An elastic loop across a doll's chest pulls both arms against the shoulders. This piece links one arm to the loop. Distances are along the shoulder's axis from its bearing face.

- In the arm: a cross pin of 2 mm diameter, 6.5 mm outside the face. The pin is free over 2.6 mm of its length.
- The way inward is an 8 mm bore through a boss, which ends 4.5 mm inside the face.
- The elastic is a 3 mm cord and pulls 26 N when its end is held 12 to 15 mm inside the face.
- The loop is hung on with a stringing hook after the chest is closed, so it must go on from the open side without tools on this piece.
- The arm turns all round; the pull must stay on the shoulder's axis.
- 3,000 a year.

The pull has to run along the shoulder's axis, or the arm would be drawn to one side as it turns. I bend the eye and the open hook to opposite sides and slant the shank by 12 degrees, so both centres lie on the axis, 20 mm apart. That puts the cord's seat 13.5 mm inside the face.

The eye is 2.1 mm inside, for the 2 mm pin. I bend it through 285 degrees: at 300 the wire's cut end would run 0.28 mm into the shank, which no wire can do. At 285 it leaves a gap of 0.36 mm, far too narrow for the pin to slip out. The hook is 3.1 mm inside, for the 3 mm cord, and its tip runs back 3 mm to keep the loop on. The open throat still stands about 6 mm clear of the boss, where a stringing hook can reach it.

Wire of 1.6 mm fits the pin's free length. At the inner face of the hook's bend it sees 1.34 x 26 x 2.35/0.402 + 26/2.01 = 217 MPa, where 1.34 is for the tight curve. That is about the proof stress of soft 304 wire, but cold bending to this radius strains the wire's skin by a third and hardens it well beyond that, so it carries the pull. It is bent complete and needs no finish.

The part in build123d (millimetres):

```python
"""Arm hook. The origin is the eye's centre, on the cross pin's axis, 6.5 mm outside the bearing face; -x runs inward along the shoulder's axis."""

"""A wire (diameter, start, heading, toward, moves), or a tape of that thickness if it is wide. Its moves are ("FEED", length), ("BEND", degrees, radius) and ("TURN", degrees)."""

import math
from build123d import *

def polar(radius, degrees, centre=(0, 0)):
    return (centre[0] + radius * math.cos(math.radians(degrees)), centre[1] + radius * math.sin(math.radians(degrees)))


HOOK_WIRE = 1.6
HOOK_EYE = 1.85
HOOK_BEND = 2.35
HOOK_SPAN = 20
HOOK_SLANT = math.degrees(math.asin((HOOK_EYE + HOOK_BEND) / HOOK_SPAN))
ARM_HOOK = (HOOK_WIRE, (polar(HOOK_EYE, HOOK_SLANT + 165)[0], 0, polar(HOOK_EYE, HOOK_SLANT + 165)[1]), (polar(1, HOOK_SLANT + 255)[0], 0, polar(1, HOOK_SLANT + 255)[1]),
            (polar(1, HOOK_SLANT + 345)[0], 0, polar(1, HOOK_SLANT + 345)[1]),
            [("BEND", 285, HOOK_EYE), ("FEED", HOOK_SPAN * math.cos(math.radians(HOOK_SLANT))), ("TURN", 180), ("BEND", 180, HOOK_BEND), ("FEED", 3)])  # its open throat stands 6 clear of the boss, and the eye's cut end 0.36 clear of the shank
wire = ARM_HOOK
wide = None

d, (point, heading, toward), edges = wire[0], map(Vector, wire[1:4]), []
for move, size, *radius in wire[4]:
    if move == "FEED":
        edges.append(Edge.make_line(point, point + heading * size))
    elif move == "BEND":
        arc = lambda a: point + heading * radius[0] * math.sin(math.radians(a)) + toward * radius[0] * (1 - math.cos(math.radians(a)))
        edges.append(Edge.make_three_point_arc(point, arc(size / 2), arc(size)))
        normal = Axis((0, 0, 0), heading.cross(toward))
        heading, toward = heading.rotate(normal, size), toward.rotate(normal, size)
    else:
        toward = toward.rotate(Axis((0, 0, 0), heading), size)
        continue
    point = edges[-1] @ 1
with BuildPart(mode=Mode.PRIVATE) as rod:
    with BuildSketch(Plane(wire[1], x_dir=wire[3] if wide else None, z_dir=wire[2])):
        Rectangle(d, wide) if wide else Circle(d / 2)
    sweep(path=Wire(edges))

result = rod.part
```
